A tilting cylinder hangs by two 30 mm journals between a pair of 12 mm cheek plates. The journals are one piece with the cylinder, so each cheek has a 31 mm slot through which they slide into place. Design the bearing that then closes each side.

Datum: the journal's axis, at the cheek's outer face. The cheek has a 46.2 mm bore there, a 48 mm outside radius, and four M8 threads on a 68 mm circle at 45° to the slot. The journal ends 10 mm outside the cheek. A bush 34 mm outside and 20 mm long has to fit in.

Each bearing normally takes 30 kN away from the slot. If the head jams, it can be 40 kN toward it. The cylinder rocks through 16°, in rain and dust. 300 a year.

The bearing goes on over the journal from outside, after the cylinder is in. A 46 mm spigot fills the cheek's bore for its full 12 mm, and an 88 mm flange, 10 mm thick, takes four M8 screws and two 10 mm dowels. The flange stays inside the cheek's outline.

Normally the load goes through the spigot, at 30,000 / (46 × 12) = 54 MPa. Toward the slot the spigot has only 15 mm of the bore's width to lean on: 40,000 / (15 × 12) = 222 MPa. That is below the yield of S355, but the load would also bend open the two jaws that the slot leaves. Each would take 20 kN on a 25 × 12 mm section, whose middle lies 35.5 mm from the axis: 20,000 × 35.5 / (12 × 25² / 6) + 20,000 / (25 × 12) = 635 MPa, against a yield of 355. The M8 screws can't tie them, since they sit in 9 mm holes and grip with only some 10 kN.

So two hardened 10 mm dowels join flange and cheek, on the 68 mm circle and square to the slot. The cheek's designer is asked to show the same two holes. They are reamed through flange and cheek together, with the spigot pressed against the bore's closed side, so that the dowels take the load before the jaws do. This is done before the cylinder goes in, since it would stand in the reamer's way, and each bearing is marked for its cheek and its way round. The dowels are a press fit in the cheek, 22 mm long and flush at both ends, clear of the cylinder. They take the 40 kN at 40,000 / (2 × 78.5) = 255 MPa in shear, and press on the flange with 20,000 / (10 × 10) = 200 MPa. The jaws are then only pulled, at 20,000 / (15 × 12) = 111 MPa beside the dowels.

The 34 mm bore runs through all 22 mm, so the 20 mm bush sits inside it with both ends set back. The bush sees at most 40,000 / (30 × 20) = 67 MPa.

The shape is round throughout, so it is turned from bar. The four 9 mm holes are drilled and the piece is painted. The two dowel holes follow at assembly, together with the cheek's.

The part in CadQuery (millimetres):

```python
"""Trunnion bearing. Goes over a journal from outside; its spigot sits in the cheek."""

import cadquery as cq

CHEEK_T = 12
JOURNAL_D, BEARING_SPIGOT, BEARING_FLANGE, BEARING_FLANGE_T, BEARING_BOLTS = 30, 46, 88, 10, (4, 68)  # the tilt cylinder's trunnion bearings; bolts, circle
BEARING_DOWEL_D = 10  # two hardened dowels keep the cheek's jaws from bending open; reamed together with the cheek
CLEAR = {3: 3.4, 4: 4.5, 5: 5.5, 6: 6.6, 8: 9, 10: 11, 12: 13.5, 20: 22}
BUSH_OD = {20: 23, 25: 28, 30: 34, 40: 44}

bore, spigot, r, top = BUSH_OD[JOURNAL_D] / 2, BEARING_SPIGOT / 2, BEARING_FLANGE / 2, BEARING_FLANGE_T
count, pcd = BEARING_BOLTS

housing = (
    cq.Workplane("XZ")
    .polyline([
        (bore + 0.5, -CHEEK_T),
        (spigot - 1, -CHEEK_T),
        (spigot, 1 - CHEEK_T),
        (spigot, 0),
        (r, 0),
        (r, top - 1),
        (r - 1, top),
        (bore + 0.5, top),
        (bore, top - 0.5),
        (bore, 0.5 - CHEEK_T),
    ])
    .close()
    .revolve(360, (0, 0), (0, 1))
    .faces(">Z").workplane(origin=(0, 0, 0))
    .polarArray(pcd / 2, 45, 360, count)
    .hole(CLEAR[8])
    .faces(">Z").workplane(origin=(0, 0, 0))
    .pushPoints([(0, pcd / 2), (0, -pcd / 2)])  # square to the slot, which runs along x
    .hole(BEARING_DOWEL_D)
)

result = housing
```
